- Short shaft in a gear hobbing machine. It takes the drive through a wall and carries a gear, pulley, coupling or flywheel on each end. One design serves nine places: 540 a year.
- Positions in mm from the outer face of the inner bearing.
- Two ball bearings 30 x 62 x 16, at 0 to 16 and 92 to 108. The housing between them is bored 56.
- A seal ring of 30 bore fills 108 to 116.
- Hubs of 28 bore lie at -37 to 0 and 116 to 153, with 8 x 7 x 32 keys. Most are held by a 5 mm washer and an M10 x 25 screw.
- Worst place: 191 N m (4 kW at 200 rpm), with a bevel tooth force of 3.7 kN acting 40 mm beyond the bearing. Top speed 1,020 rpm.
- Oil splash. A lone fitter must be able to change gears and bearings.

The worst of the nine places sizes this shaft. Through the key seat about 24 mm of the 28 is left, so torsion is 16 x 191,000 / (π x 24³) = 70 MPa. Where the key seat starts, the bevel's force adds 3,700 x 38 / 1,357 = 104 MPa of bending, reversing every turn. 42CrMo4 carries both without case-hardening.

The shaft is turned, 188 mm long, and steps down from the middle both ways: 36, 30, then 27.98. Bearings and hubs therefore come off over their own ends. The 36 mm collar gives each inner ring a 3 mm shoulder.

The 30 mm journals stop 0.5 mm short of the hubs, and the shaft ends stop 1 mm inside them. Each washer thus clamps hub and bearing against the shoulder, and never the shaft's own end. The M10 threads are 24 deep for 19 mm of screw.

Journals and seats are ground in one holding, so gears at both ends run true to the bearings. That holding is between centres, which would find only a sharp edge to bear on in a plain tapped hole. The mouth of each M10 hole therefore has a 60° countersink, 14 mm wide. This takes 3.5 mm of thread and leaves 15.5 mm of screw engaged.

The model, in OpenSCAD:

```openscad
// Stub shaft. The brief's datum, the outer face of the inner bearing, is at z = -96.

$fn = 96;

SLIP = 0.02;
SEAT = 28;
HUB = 37;
KEY_W = 8;
KEY_L = 32;
KEY_DEEP = 4;
JOURNAL = 30;  // 6206 bearing: bore
BEARING_W = 16;  // and width
SLEEVE_FLANGE = 20;
REACH = 96;
SEAL_RING_L = 8;
OUTER_BEARING = SLEEVE_FLANGE - SEAL_RING_L - BEARING_W;
CENTRE_D = 14;  // mouth of the countersinks that the shaft is ground on
eps = 0.01;

// A blind hole on z, from an end of the shaft inwards; way is 1 for up, -1 for down.
module bore(end, way, d, length) {
    translate([0, 0, end])
        rotate([way > 0 ? 0 : 180, 0, 0])
            translate([0, 0, -eps])
                cylinder(d = d, h = length + eps);
}

// A 60 degree countersink at the mouth of such a hole, d wide at the shaft's end.
module centre(end, way, d) {
    translate([0, 0, end])
        rotate([way > 0 ? 0 : 180, 0, 0])
            translate([0, 0, -eps])
                cylinder(d1 = d + 2 * eps * tan(30), d2 = 0, h = d / 2 / tan(30) + eps);
}

// A slot with round ends, centred, its length along x.
module oval(length, width, height) {
    linear_extrude(height)
        hull()
            for (side = [-1, 1])
                translate([side * (length - width) / 2, 0])
                    circle(d = width);
}

// A turned shaft on z from its steps [diameter, up to height], with broken ends.
module stepped(start, steps, edge = 0.5) {
    last = len(steps) - 1;
    top = steps[last][1];
    profile = [
        for (i = [0 : last]) each [
            [steps[i][0] / 2, i == 0 ? start + edge : steps[i - 1][1]],
            [steps[i][0] / 2, i == last ? top - edge : steps[i][1]]
        ]
    ];
    rotate_extrude()
        polygon(concat(
            [[0, start], [steps[0][0] / 2 - edge, start]],
            profile,
            [[steps[last][0] / 2 - edge, top], [0, top]]
        ));
}

module key_seat(z, d = SEAT, width = KEY_W, length = KEY_L, deep = KEY_DEEP) {
    translate([d / 2 - deep, 0, z])
        rotate([0, 90, 0])
            oval(length, width, deep + 1);
}

// A keyed gear seat beyond each bearing; the ends are tapped for the end washers, and countersunk for grinding between centres.
module sleeve_shaft(reach) {
    low = -reach - HUB + 1;
    high = SLEEVE_FLANGE + HUB - 1;
    difference() {
        stepped(low, [
            [SEAT - SLIP, -reach + 0.5],
            [JOURNAL, BEARING_W - reach],
            [36, OUTER_BEARING],
            [JOURNAL, SLEEVE_FLANGE - 0.5],
            [SEAT - SLIP, high]
        ]);
        for (e = [[low, 1], [high, -1]]) {
            key_seat(e[0] + e[1] * (HUB - 1) / 2);
            bore(e[0], e[1], 10, 24);
            centre(e[0], e[1], CENTRE_D);
        }
    }
}

sleeve_shaft(REACH);
```
